The inner arm of a robot is open underneath toward its elbow, and the opening needs a cover that comes off for the elbow's screws. Take the elbow's axis and the arm's lower edge as datum. The edge is a 77 mm radius round the elbow, running into waisted sides about 144 mm apart. The arm's deeper belly ends 122 mm before the axis. There two gussets, up to 11 mm deep, about 23 mm wide at that face and about 51 mm off the centre line, run on past it and taper out under the edge within 28 mm. M4 threads face down 86 mm before the axis, 60 mm to each side, and 43 mm beyond it, 43 mm to each side. The cable bundle turns up into the elbow and needs 25 mm of depth within 25 mm of the axis. The cover swings with the arm and takes only knocks. 1,000 a year.

A light, curved shell that only takes knocks suits moulded ABS with a 2.8 mm wall. It follows the arm's outline 5 mm inside the edge, and its sides lean inward toward the bottom, so it draws straight out of the mould.

Most of it is 18 mm deep. Under the elbow a shallow dish goes down to 29 mm, which leaves 26 mm inside for the cables without deepening the whole cover. Two round blisters near the belly end bulge down to 26 mm and out to 0.6 mm from the arm's edge, so that the recesses of the two screws there don't break through the sloping side.

The end wall stands 0.5 mm from the arm's belly at the edge. Both faces have draft, so the gap grows to 1.8 mm at the bottom. Two notches, 28 mm wide and 12 mm deep, let the gussets through. The four M4 screws sink into cored bosses until their heads rest 2.8 mm from the casting, so the heads lie inside the cover's outline and the bosses' own walls stay about 2 mm thick.

CAD program (FreeCAD, mm):

```python
"""Lower cover. z points up: the arm's lower edge is at z = 400, the elbow's axis at x = 250, and the belly lies toward x = 0."""

import math
import FreeCAD as App
import Part
from FreeCAD import Vector

INNER = 250
COVER_WALL = 2.8
SEAM = 0.5
SHOULDER_R = 93
ELBOW_R = 77
WAIST_R = 600
BELLY_Z = 382
ARM_Z = 400
BELLY_END = 128
CLEAR = {3: 3.4, 4: 4.5, 5: 5.5, 6: 6.6, 8: 9}
DOWN = Vector(0, 0, -1)


def prism(points, way):
    """A closed polygon drawn out along a vector."""
    return Part.Face(Part.makePolygon([*points, points[0]])).extrude(way)


def arm_outline(inset, z):
    """Two round ends and a hollow arc on each side."""
    cx = ((SHOULDER_R + WAIST_R) ** 2 - (ELBOW_R + WAIST_R) ** 2 + INNER ** 2) / (2 * INNER)
    cy = math.sqrt((SHOULDER_R + WAIST_R) ** 2 - cx ** 2)
    a, b = (SHOULDER_R - inset) / (SHOULDER_R + WAIST_R), (ELBOW_R - inset) / (ELBOW_R + WAIST_R)
    side = [(a * cx, a * cy), (cx, cy - WAIST_R - inset), (INNER + b * (cx - INNER), b * cy)]
    corners = [*side, (INNER + ELBOW_R - inset, 0), *[(x, -y) for x, y in side[::-1]], (inset - SHOULDER_R, 0), side[0]]
    points = [Vector(x, y, z) for x, y in corners]
    return Part.Wire([Part.Arc(*points[k:k + 3]).toShape() for k in (0, 2, 4, 6)])


def arm_body(*rows):
    """Through (inset, z) rows of the arm's outline."""
    return Part.makeLoft([arm_outline(*row) for row in rows], True, True)


LOWER_COVER_BOLTS = [(164, 60), (164, -60), (INNER + 43, 43), (INNER + 43, -43)]
GUSSET_H = 11
GUSSET_NOTCH_Y, GUSSET_NOTCH_W = 51, 28


def screw_well(size, foot, way):
    """The room of a screw that sinks into a cover until its head stands a wall above the casting."""
    return [Part.makeCone(size + 0.2, size + 1.2, 40, foot + way * COVER_WALL, way), Part.makeCylinder(CLEAR[size] / 2, 5, foot, way)]


def sunk_screws(cover, outside, points, size, face, way):
    """Cored bosses for a cover's screws."""
    for x, y in points:
        foot = Vector(x, y, face)
        boss = Part.makeCone(size + 2.2, size + 3.1, 40, foot, way).common(outside)
        cover = cover.fuse(boss).removeSplitter()
        for room in screw_well(size, foot, way):
            cover = cover.cut(room)
    return cover


def blister(wall, high):
    crown = Vector(15, 0, 374 + wall)
    rim = Vector(29 - wall, 0, 380 + 0.8 * wall)
    radius = 25 - wall
    slope = math.atan2(rim.z - crown.z, rim.x - crown.x)
    reach = radius * math.tan(slope / 2)
    start = crown - Vector(reach, 0, 0)
    middle = start + Vector(radius * math.sin(slope / 2), 0, radius * (1 - math.cos(slope / 2)))
    end = crown + Vector(reach * math.cos(slope), 0, reach * math.sin(slope))
    foot = Vector(0, 0, 374 + wall)
    half = Part.Wire([
        Part.makeLine(foot, start),
        Part.Arc(start, middle, end).toShape(),
        *Part.makePolygon([end, rim, Vector(30.5 - wall, 0, high), Vector(0, 0, high), foot]).Edges,
    ])
    return Part.Face(half).revolve(Vector(0, 0, 0), Vector(0, 0, 1), 360)


def lower_cover_body(wall):
    high = ARM_Z + bool(wall)
    body = arm_body((9.5 + 0.4 * wall, BELLY_Z + wall), (6 + wall, BELLY_Z + 4 + 0.4 * wall), (5 + wall, high))
    end = BELLY_END + SEAM + wall
    lean = 40 * math.tan(math.radians(2))
    room = prism([
        Vector(end, -150, high),
        Vector(end + lean, -150, high - 40),
        Vector(end + 300, -150, high - 40),
        Vector(end + 300, -150, high),
    ], Vector(0, 300, 0))
    body = body.common(room)
    harness = Part.makeCone(28, 62 - wall, BELLY_Z + 1 - 371, Vector(INNER, 0, 371 + wall))  # room for the harness under the elbow
    blisters = [blister(wall, high).translated(Vector(LOWER_COVER_BOLTS[0][0], side * 41, 0)) for side in (1, -1)]  # they meet the underside without a blend
    return body.fuse([harness, *blisters]).removeSplitter()


def gusset_notches():
    """Where the arm's gussets pass the lower cover's end wall."""
    depth = GUSSET_H + 1
    top = GUSSET_NOTCH_W / 2
    bottom = top - depth * math.tan(math.radians(5))
    x = BELLY_END - 8
    notches = []
    for side in (1, -1):
        y = side * GUSSET_NOTCH_Y
        notches.append(prism([
            Vector(x, y - top, ARM_Z),
            Vector(x, y + top, ARM_Z),
            Vector(x, y + bottom, ARM_Z - depth),
            Vector(x, y - bottom, ARM_Z - depth),
        ], Vector(16, 0, 0)))
    return notches


part = lower_cover_body(0)
for tool in [lower_cover_body(COVER_WALL), *gusset_notches()]:
    part = part.cut(tool)
part = sunk_screws(part, lower_cover_body(0.8), LOWER_COVER_BOLTS, 4, ARM_Z, DOWN)

result = part.removeSplitter()
Part.show(result)
```
